- Connects a plastic fan wheel to its motor shaft in a damp bathroom fan.
- Datum: the shaft's shoulder.
- Shaft on the motor side: 8 mm, with a flat that leaves 7 mm and runs 15 mm back from the shoulder. The motor's bearing housing begins 19 mm back.
- Beyond the shoulder: M6 thread, 14 mm long, for a 12 mm washer of 1.6 mm and a lock nut 7 mm high.
- The wheel's PP hub surrounds the part and leaves it 17 mm across at most. No clamping force may pass through the PP.
- Torque: 0.12 N·m from a motor rated 16 W at 1,300 rpm.
- Needed: 100,000 a year.

PP creeps under a nut, so the clamp path has to be metal from washer to shoulder. A 3 mm web at the bush's end does this: it lies on the shoulder, with a 6.2 mm hole for the thread. Web, washer and nut take 11.6 of the thread's 14 mm.

Below the web, a D-shaped bore of 8.05 mm sits on the shaft for 13 mm. Its flat drives the bush. Outside, a hexagon 14 mm across flats drives the plastic without knurls or pins, and its corners stay within 16.2 mm.

Turned from bar, the stepped D-bore would need broaching against a closed end. Pressing and sintering form it directly: a stepped core rod makes the flat and the seat, and the outside is one plain hexagon. As drawn, though, the rod can't be drawn out: the thread's hole reaches 3.1 mm from the axis and the bore's flat lies at 3.025 mm, so the rod's tip would catch by 0.075 mm. The hole must be given the same flat, in line with the bore's; the thread has room there, since it already passes the bore's flat when the wheel is fitted. At 100,000 a year the die pays. Stainless powder resists the damp air.

CAD program (CadQuery, mm):

```python
"""Hub bush. z = 0 is the motor side of the fan wheel's back plate; the shaft's shoulder lies at z = HUB_SEAT (43), and its thread points to +z."""

import math

import cadquery as cq

MOTOR_Z = 30
SHAFT_D = 8
SHAFT_FLAT = 7
SHOULDER_Z = 52
THREAD_D = 6
HUB_PLAY = 0.05
WHEEL_Z = 39
BUSH_FLATS = 14
BUSH_BORE_L = 13
HUB_WEB = 3
HUB_SEAT = MOTOR_Z + SHOULDER_Z - WHEEL_Z


def bush_blank():
    return (
        cq.Workplane("XY", origin=(0, 0, HUB_SEAT - BUSH_BORE_L))
        .polygon(6, BUSH_FLATS / math.cos(math.pi / 6))
        .extrude(BUSH_BORE_L + HUB_WEB)
    )


bore_r = (SHAFT_D + HUB_PLAY) / 2
flat_x = SHAFT_FLAT - (SHAFT_D - HUB_PLAY) / 2
flat_y = math.sqrt(bore_r**2 - flat_x**2)

# mates with the motor's flatted shaft
shaft_bore = (
    cq.Workplane("XY")
    .moveTo(flat_x, flat_y)
    .threePointArc((-bore_r, 0), (flat_x, -flat_y))
    .close()
    .extrude(HUB_SEAT)
)

thread_hole = (
    cq.Workplane("XY", origin=(0, 0, HUB_SEAT))
    .circle(THREAD_D / 2 + 0.1)
    .extrude(HUB_WEB)
)

result = bush_blank().cut(shaft_bore).cut(thread_hole)
```
